- Holds the pivot of a small bell-crank lever that works a microswitch in a foot pedal.
- Datum: the switch's top face, where the plunger's axis meets the plunger-side edge; y points out along the plunger, z up, mm.
- Sits on the switch, which spans x -4.8 to 23 and y -15.9 to 0. Two M3 screws with lock nuts pass through it at (-2, -13.1) and (20.2, -2.8).
- Pivot axis: along x at y 10.5, z 4.3.
- Lever: 15.6 wide at the pivot. Its 8 wide, 0.6 thick blade hangs down past the switch at y 2.8 to 3.4 and swings 12° toward it.
- Pivot rivet: 2.0 body, stepped to 1.5 at the far end (x negative), where it is fixed; 17.5 from head to step.
- Load: 2 N at the plunger in normal use, about 6 N at worst.
- No adjustment in assembly. 20,000 a year; damp air.

The distance from plunger to pivot decides when the switch trips, and nobody will adjust it. So one piece holds the pivot and locates on the switch's own screws. All its holes are pierced at one station of a progressive die.

It is 0.8 mm DC01 steel, tumbled and zinc plated. A flat plate covers the switch. A 14 mm tongue reaches out over the plunger and ends in two upturned ears, 18 mm over their outsides. That leaves 16.4 mm inside, so the lever has 0.4 mm on each side. The bends have an inside radius of one thickness.

The lever's blade must pass through the tongue, so there is a window of 9.4 × 3 mm. It clears the blade by 0.7 mm at each side and still by about 0.5 mm at the end of its swing. One ear has a 2.1 mm hole for the rivet's body, the other a 1.6 mm hole for its stepped end.

CAD program (FreeCAD, mm):

```python
"""Bracket."""

import FreeCAD as App
import Part
from FreeCAD import Vector

SWITCH, SWITCH_END, SWITCH_HOLE = (27.8, 15.9, 10.3), -4.8, 3.1
SWITCH_HOLES = ((-2, -13.1), (20.2, -2.8))
PLUNGER_OUT = 2.8
SHEET, BEND_R, EAR, EAR_R = 0.8, 0.8, 3.5, 3
BRACKET_W = 18
TONGUE = 7
RIVET_HOLE = 2.1
TENON_HOLE = 1.6
PLATE = (-TONGUE, -SWITCH[1] - 0.5, SWITCH_END + SWITCH[0] + 1, 1)
ARM_W = 8
ARM_BACK = 7.7
WINDOW, WINDOW_Y = (ARM_W + 1.4, 3), 2.7
PIVOT_Y = PLUNGER_OUT + ARM_BACK

X, Y, Z = Vector(1, 0, 0), Vector(0, 1, 0), Vector(0, 0, 1)


def edges_along(shape, axis):
    """The straight edges of a shape that run along an axis."""
    return [e for e in shape.Edges if abs(e.tangentAt(e.FirstParameter).dot(axis)) > 0.999]


def rounded_box(length, width, height, axis, radius):
    """A box about the origin, its edges along an axis rounded."""
    box = Part.makeBox(length, width, height, Vector(-length / 2, -width / 2, -height / 2))
    return box.makeFillet(radius, edges_along(box, axis))


def yoke(width, holes, sheet, radius, ear):
    """A channel of sheet with two round ears, about the rivet's axis; its back lies below."""
    outer = rounded_box(width, 4 * EAR_R, 4 * ear + 2 * sheet, Y, radius + sheet)
    inner = rounded_box(width - 2 * sheet, 4 * EAR_R, 4 * ear, Y, radius)
    start, end = Vector(-width, -EAR_R, 0), Vector(-width, EAR_R, 0)
    sides = Part.makePolygon(
        [end, Vector(-width, EAR_R, -2 * ear), Vector(-width, -EAR_R, -2 * ear), start]
    )
    arc = Part.Arc(start, Vector(-width, 0, EAR_R), end).toShape()
    ears = Part.Face(Part.Wire(sides.Edges + [arc])).extrude(X * (2 * width))
    part = outer.cut(inner).translated(Vector(0, 0, ear)).common(ears)
    for side, d in zip((-1, 1), holes):
        part = part.cut(Part.makeCylinder(d / 2, width, Vector(0, 0, 0), X * side))
    return part


x0, y0, x1, y1 = PLATE
outline = [(x0, y0), (x1, y0), (x1, y1), (TONGUE, y1), (TONGUE, PIVOT_Y), (x0, PIVOT_Y), (x0, y0)]
blank = Part.Face(Part.makePolygon([Vector(x, y, 0) for x, y in outline])).extrude(Z * SHEET)
corners = [e for e in edges_along(blank, Z) if e.CenterOfMass.y < PIVOT_Y - 0.1]
blank = blank.makeFillet(1, corners)
window = rounded_box(*WINDOW, 4 * SHEET, Z, 0.5).translated(Vector(0, WINDOW_Y, 0))
switch_holes = [Part.makeCylinder(SWITCH_HOLE / 2, SHEET, Vector(x, y, 0)) for x, y in SWITCH_HOLES]

plate = blank.cut(window)
for hole in switch_holes:
    plate = plate.cut(hole)

result = plate.fuse(
    yoke(BRACKET_W, (TENON_HOLE, RIVET_HOLE), SHEET, BEND_R, EAR)
    .translated(Vector(0, PIVOT_Y, SHEET + EAR))
).removeSplitter()
Part.show(result)
```
